This piece lengthens a robot's forearm, between the rotating tube behind and the wrist in front; the two joint faces are 425 mm apart on one axis. The tube ends in a 240 mm flange with a spigot of 169.8 mm, 4 mm high, and twelve 13.5 mm holes on a 212 mm circle. The wrist has a 170 mm recess, 5 mm deep, and twelve M12 threads on the same circle. At the rear joint the static bending moment is about 3 kNm, twice that in a hard stop, with up to 2.6 kNm of twist. Four cables of up to 10 mm pass through the middle. The surroundings are oily and wet. Build 300 a year.

Bending and twist both ask for a wide, closed tube, and the cables ask for a hollow one. I cast it in ductile iron on a straight core, which needs only a simple pattern for 300 a year.

The middle is an octagon of 176 mm across flats with a 140 mm bore, so its walls are about 18 mm. Taken as a round tube it has a section modulus of 320,000 mm³, and 6 kNm gives 19 MPa. Stress is low; the section is there for stiffness at the wrist.

The rear face has a 170 mm recess and twelve M12 threads, 24 mm deep. The front has a 22 mm flange with a 169.8 mm spigot and twelve clearance holes, so its screws go in from behind. With 50 kN in each screw, friction holds 12 × 50 × 0.12 × 0.106 = 7.6 kNm of twist.

Both ends are turned, to keep the joints parallel and in line, and the holes are drilled in a jig.

The part in build123d (millimetres):

```python
"""Extender. x runs forward along its axis; the rear joint face is at x = 585, the front one at x = 1010."""

import math
from collections import namedtuple
from functools import cache
from build123d import *

STOCK = 4
LEAD = 1
PAD_R = 25
PILOT_PLAY = 0.2
PITCH = {3: 0.5, 6: 1, 8: 1.25, 10: 1.5, 12: 1.75, 16: 2, 20: 2.5, 24: 3}
CLEAR = {3: 3.4, 6: 6.6, 8: 9, 10: 11, 12: 13.5, 16: 17.5, 20: 22, 24: 25}
CENTRE = [(0, 0)]


def polar(radius, angle, centre=(0, 0)):
    return centre[0] + radius * math.cos(math.radians(angle)), centre[1] + radius * math.sin(math.radians(angle))


def ring(diameter, count, first=0.0, centre=(0, 0)):
    return [polar(diameter / 2, first + 360 * k / count, centre) for k in range(count)]


def paired(half):
    """An outline that is symmetric about its first coordinate's axis, from its upper half."""
    return half + [(u, -v, *rest) for u, v, *rest in reversed(half) if v]


RECESS = 4
JOINT_1 = 585
JOINT_2 = 1010
OCTAGON = 178
JOINT_D, JOINT_T, JOINT_PILOT, JOINT_SCREWS = 240, 22, 170, ring(212, 12, 15)


def rounded(corners):
    """The polygon through (u, v) or (u, v, radius)."""
    out = []
    for before, corner, after in zip([corners[-1], *corners], corners, [*corners[1:], corners[0]]):
        if len(corner) < 3:
            out.append((tuple(corner),))
            continue
        here = Vector(corner[:2])
        a, b = (Vector(before[:2]) - here).normalized(), (Vector(after[:2]) - here).normalized()
        half, r = math.acos(a.dot(b)) / 2, corner[2]
        points = (here + a * (r / math.tan(half)), here + (a + b).normalized() * (r / math.sin(half) - r), here + b * (r / math.tan(half)))
        out.append(tuple((p.X, p.Y) for p in points))
    return out


def belt(circles, grow=0.0):
    """The line that runs anticlockwise round circles (u, v, radius); a negative radius is a hollow."""
    ways = []
    for (u, v, r), (u2, v2, r2) in zip(circles, [*circles[1:], circles[0]]):
        ways.append(math.degrees(math.atan2(v2 - v, u2 - u) + math.asin((r - r2) / math.hypot(u2 - u, v2 - v))))
    out = []
    for (u, v, r), come, go in zip(circles, [ways[-1], *ways], ways):
        sweep = (go - come) % 360 if r > 0 else -((come - go) % 360)
        out.append(tuple(polar(r + grow, come - 90 + sweep * k / 2, (u, v)) for k in range(3)))
    return out


def oblong(u0, u1, v0, v1, r):
    return belt([(u0 + r, v0 + r, r), (u1 - r, v0 + r, r), (u1 - r, v1 - r, r), (u0 + r, v1 - r, r)])


def patch(at, size, r):
    return oblong(at[0] - size[0] / 2, at[0] + size[0] / 2, at[1] - size[1] / 2, at[1] + size[1] / 2, r)


def octagon(side, corner, r):
    a, b = side / 2, side / 2 - corner
    return rounded(paired([(a, b, r), (b, a, r), (-b, a, r), (-a, b, r)]))


def point(axis, spot, level):
    return {"x": (level, *spot), "y": (spot[0], level, spot[1]), "z": (*spot, level)}[axis[-1]]


def heading(way):
    return Vector(point(way, (0, 0), -1 if way[0] == "-" else 1))


def wire(outline, axis="z", level=0.0):
    edges = []
    for corner, after in zip(outline, [*outline[1:], outline[0]]):
        if len(corner) == 3:
            edges.append(Edge.make_three_point_arc(*(point(axis, p, level) for p in corner)))
        if math.dist(corner[-1], after[0]) > 1e-6:
            edges.append(Edge.make_line(point(axis, corner[-1], level), point(axis, after[0], level)))
    return Wire(edges)


def slab(axis, outline, start, end, edge=0.0, draft=0.0):
    """The outline, from start to end along the axis; it narrows by the draft, and its far edge is rounded."""
    face = Face(wire(outline))
    face = face if face.normal_at().Z > 0 else -face
    height = abs(end - start)
    with BuildPart() as block:
        extrude(face, height, dir=(0, 0, 1), taper=draft)
        if edge:
            fillet(block.faces().sort_by(Axis.Z)[-1].edges(), edge)
    plane = {"x": Plane.YZ, "y": Plane.XZ, "z": Plane.XY}[axis]
    solid = block.part.solid()
    if (end > start) == (axis == "y"):
        solid = solid.mirror(Plane.XY)
    return solid.moved(Pos(point(axis, (0, 0), start)) * plane.location)


def turned(profile, axis="z", at=(0, 0)):
    """The profile (radius, level) or (radius, level, corner), revolved about the axis through at."""
    solid = Solid.revolve(Face(wire(rounded(profile), "y")), 360, Axis.Z)
    return solid.moved(Pos(point(axis, at, 0)) * {"x": Rot(0, 90, 0) * Rot(0, 0, 30), "y": Rot(-90, 0, 0) * Rot(0, 0, 30), "z": Rot(0, 0, 0)}[axis])


def cast_on(*solids, blend=0.0):
    """Adds solids to the open part, with a foundry fillet where they meet it."""
    add(list(solids))
    if blend:
        fillet(edges(Select.NEW), blend)


def cut_away(*solids):
    add(list(solids), mode=Mode.SUBTRACT)


Cut = namedtuple("Cut", "kind name way level spots size depth raw")


def facing(name, way, level, d, spots=CENTRE, raw=0, stock=STOCK):
    return Cut("face", name, way, level, spots, d, stock, raw)


def seat(name, way, level, d, depth, spots=CENTRE, raw=None):
    return Cut("seat", name, way, level, spots, d, depth, d - 2 * STOCK if raw is None else raw)


def drilled(name, way, level, d, depth, spots=CENTRE):
    return Cut("drill", name, way, level, spots, d, depth, 0)


def tapped(name, way, level, d, depth, spots=CENTRE, pitch=None):
    return Cut("tap", name, way, level, spots, d, depth, pitch or PITCH[d])


def drill_of(cut):
    """Diameter and full depth of the drill that opens a hole."""
    return {"tap": (round(cut.size - cut.raw + 0.01, 1), cut.depth + 2 * cut.raw), "ream": (cut.size - 0.3, cut.depth + 1), "drill": (cut.size, cut.depth)}[cut.kind]


def place_of(cut, spot):
    return Plane(point(cut.way, spot, cut.level), z_dir=heading(cut.way)) if isinstance(cut.way, str) else cut.way * Pos(*spot, cut.level)


def machine(cuts):
    """Takes the machined features out of the open part."""
    for kinds in (("face", "pad", "rim"), ("seat", "slot"), ("drill", "ream", "tap")):
        tools = []
        for cut in (c for c in cuts if c.kind in kinds):
            if cut.kind in ("pad", "rim"):
                top = cut.level + sum(heading(cut.way)) * (cut.depth + 1)
                tools += [slab(cut.way[1], patch(spot, cut.size, PAD_R) if cut.kind == "pad" else belt(cut.size, 3), cut.level, top) for spot in cut.spots]
                continue
            r = cut.size / 2
            if cut.kind == "slot":
                tools += [slab(cut.way[1], belt([(*spot, r) for spot in cut.spots]), cut.level - cut.depth, cut.level + 1)]
                continue
            if cut.kind == "face":
                profile = [(0, 0), (r, 0), (r, cut.depth + 1), (0, cut.depth + 1)]
            elif cut.kind == "seat":
                profile = [(0, -cut.depth), (r, -cut.depth), (r, -LEAD), (r + LEAD, 0), (0, 0)]
            else:
                d, deep = drill_of(cut)
                below = [(d / 2, -deep), (d / 2, -cut.depth)] if deep > cut.depth else []
                profile = [(0, -deep - d / 2 * math.tan(math.radians(20))), *below, (r, -cut.depth), (r, 0), (0, 0)]
            tool = turned(profile)
            tools += [tool.moved(Location(place_of(cut, spot))) for spot in cut.spots]
        if tools:
            cut_away(*tools)


def joint_flange(x):
    """The turned outline of a flange that ends at x, from its back round to its spigot."""
    r, spigot = JOINT_D / 2, (JOINT_PILOT - PILOT_PLAY) / 2
    return [(95, x - JOINT_T), (r - 1, x - JOINT_T), (r, x - JOINT_T + 1), (r, x - 1), (r - 1, x), (spigot, x), (spigot, x + RECESS - 1), (spigot - 1, x + RECESS)]


def flange_blank(x):
    return [(JOINT_D / 2 + 3, x - JOINT_T - 3), (JOINT_D / 2 + 3, x + RECESS), (0, x + RECESS)]


def outside(profile):
    """What the lathe takes off outside a profile."""
    return turned([*profile, (140, profile[-1][1]), (140, profile[0][1])], "x")


@cache
def extender_body():
    blank = [(0, JOINT_1 - STOCK), (JOINT_D / 2 + 1, JOINT_1 - STOCK), (JOINT_D / 2 + 1, JOINT_1 + 40, 14), (88, JOINT_1 + 54, 18), (87, 700), (80, 730), (80, 880), (89, 920), (90, JOINT_2 - JOINT_T - 3), *flange_blank(JOINT_2)]
    with BuildPart() as extender:
        add(turned(blank, "x"))
        cast_on(slab("x", octagon(OCTAGON - 2, 52, 12), JOINT_1 + 40, 935, 6))
    return extender.part


def extender_room():
    return turned([(0, JOINT_1 - 70), (66, JOINT_1 - 70), (66, JOINT_1 + 20), (70, JOINT_1 + 70), (70, JOINT_2 - 60), (64, JOINT_2 - 20), (64, JOINT_2 + 70), (0, JOINT_2 + 70)], "x")


def socket_cuts(x, raw):
    return [facing("flange", "-x", x, JOINT_D + 10, raw=raw), seat("pilot", "-x", x, JOINT_PILOT, RECESS + 1, raw=raw), tapped("flange screws", "-x", x, 12, 24, JOINT_SCREWS)]


EXTENDER_CUTS = [*socket_cuts(JOINT_1, 132), drilled("flange screws", "+x", JOINT_2, CLEAR[12], JOINT_T + 2, JOINT_SCREWS)]

with BuildPart() as extender:
    add(extender_body() - extender_room())
    cut_away(outside(joint_flange(JOINT_2)), outside([(95, JOINT_2 - JOINT_T - 4), (95, JOINT_2 - JOINT_T)]))
    machine(EXTENDER_CUTS)

result = extender.part
```
